- The needle of a height scale on a manual lifting stage. It shows which full turn of the knob the stage stands at.
- It sticks out sideways from a round post, 9.5 mm across, of 303 stainless steel. The post has a radial 3 mm reamed hole through a wall 1.75 mm thick. Behind that wall is a 6 mm bore, into which a screw with a 5.5 mm head is dropped afterwards.
- Distances from the post's skin, along the needle: the scale's edge is at 4.2 mm, and its ticks begin at 11.5 mm and run on away from the post.
- The ticks are 0.2 mm wide and 2.54 mm apart. The scale's face lies 2.5 mm from the hole's axis and slides past without contact.
- No load but a chance touch by hand. It must not work loose in repeated bakes at 200 °C.
- Yearly need: 100.

The pin has to reach the start of the ticks, so it stands 11.5 mm out of the post. Its body stays at the 3.2 mm of the drawn rod, which leaves 0.9 mm to the scale's face. Only the two ends are turned.

The point narrows over the last 1.6 mm to a flat of 0.4 mm. That is less than a sixth of the 2.54 mm between ticks, so there is no doubt which one it shows, and it is less sharp to the hand than a full point.

A shank of 3.02 mm is pressed into the 3 mm hole, with a 0.15 mm chamfer to start it. It is 1.7 mm long in a wall of 1.75 mm, so it ends just short of the inner bore; at 2.1 mm it would foul the screw's head. The larger body stops it at that depth.

I chose 303 stainless because it turns easily and grows with the post in a bake, so the press fit stays as tight.

The part in build123d (millimetres):

```python
"""Pointer pin."""

from build123d import *

PRESS = 0.02
PIN_D = 3.2
PIN_L = 11.5
PIN_TIP_D = 0.4
PIN_SHANK_D, PIN_SHANK_L, PIN_LEAD_IN = 3, 1.7, 0.15


def profile(*points):
    """A closed outline in the XZ plane; for a turned piece the points are (radius, z)."""
    with BuildSketch(Plane.XZ, mode=Mode.PRIVATE) as outline:
        with BuildLine():
            Polyline(*points, close=True)
        make_face()
    return outline.sketch


def rims(part, d):
    """The circular edges of that diameter."""
    return part.edges().filter_by(GeomType.CIRCLE).filter_by(lambda edge: abs(2 * edge.radius - d) < 1e-3).sort_by(Axis.Z)


shank_r = (PIN_SHANK_D + PRESS) / 2
with BuildPart() as pin:
    revolve(profile((0, -PIN_SHANK_L), (shank_r, -PIN_SHANK_L), (shank_r, 0), (PIN_D / 2, 0), (PIN_D / 2, PIN_L - PIN_D / 2), (PIN_TIP_D / 2, PIN_L), (0, PIN_L)), Axis.Z)
    chamfer(rims(pin, 2 * shank_r)[0], PIN_LEAD_IN)

result = pin.part
```
